Where a robot's cable harness climbs past the shoulder motor, something must hold its clip off the casting.
- Datum, seen from the casting's side: the lower of two M6 threads in the casting, each in a flat pad about 24 mm across. The upper one lies 7 mm to the right and 65 mm up.
- The clip is held by one M6 × 10 screw through its 4 mm foot, at 13 mm right and 110 mm up. Its foot reaches 40 mm to the right of the screw and is 16 mm wide. It holds the middle of the harness 32 mm to the right of the screw and 27 mm off the face under its foot.
- The motor's flank stands 65 mm to the right, from 45 mm below the datum to 85 mm above it.
- The harness may tug with 100 N in any direction.
- Foam dust, indoors. 1,500 a year.

All three fixing points lie in parallel planes, so a flat plate is enough, with no bend to set. It is laser-cut from 6 mm S235 and then drilled.

The clip screw leaves 6 mm of thread below the clip's foot. At 6 mm the plate takes all of it, six turns, and needs no nut behind it, where no spanner would reach. Strength asks for less: the harness pulls 45 mm above the upper screw and 30 mm off the middle of the sheet, so 100 N has a lever of up to 54 mm. It bends a section more than 100 mm wide, and 5,400/(100 × 6²/6) is 9 MPa.

The plate is narrow at the lower screw and widens upward to lie under the whole clip foot. Its right edge stays at least 6 mm clear of the motor. All outer corners are rounded, at 12 and 22 mm, so that they don't chafe cables. A three-cornered window sits at the upper left.

CAD program (CadQuery, mm):

```python
"""Harness guide. x runs right and y up, as in the brief, whose datum lies at x = 45, y = 475. The clip's foot lies on z = 0, the casting's pads on z = 6."""

import math
import cadquery as cq

CLEARANCE = {3: 3.4, 4: 4.5, 5: 5.5, 6: 6.6, 8: 9, 10: 11, 12: 13.5, 16: 17.5}  # ISO 273, medium
GUIDE = [(35, 465, 12), (85, 465, 12), (85, 606, 22), (7, 606, 22), (-5, 530, 12)]
GUIDE_WINDOW = [(2, 545, 4), (33, 599, 8), (10, 598, 10)]
GUIDE_SHEET = 6
GUIDE_SCREWS = [(45, 475), (52, 540)]
CLIP_SCREWS = [(58, 585)]
SCREW_D = 6


def belt(circles):
    """The outline that a belt takes round circles (x, y, radius), anticlockwise."""
    runs = []
    for (ax, ay, ra), (bx, by, rb) in zip(circles, circles[1:] + circles[:1]):
        out = math.atan2(by - ay, bx - ax) - math.acos((ra - rb) / math.hypot(bx - ax, by - ay))
        c, s = math.cos(out), math.sin(out)
        runs.append(((ax + ra * c, ay + ra * s), (bx + rb * c, by + rb * s)))
    shape = cq.Workplane("XY").moveTo(*runs[0][0])
    for (_, end), (following, _) in zip(runs, runs[1:] + runs[:1]):
        shape = shape.lineTo(*end).tangentArcPoint(following, relative=False)
    return shape.close()


result = (
    belt(GUIDE)
    .extrude(GUIDE_SHEET)
    .cut(belt(GUIDE_WINDOW).extrude(GUIDE_SHEET))
    .faces(">Z")
    .workplane(origin=(0, 0, 0))
    .pushPoints(GUIDE_SCREWS)
    .hole(CLEARANCE[SCREW_D])
    .faces(">Z")
    .workplane(origin=(0, 0, 0))
    .pushPoints(CLIP_SCREWS)
    .hole(SCREW_D)
)
```
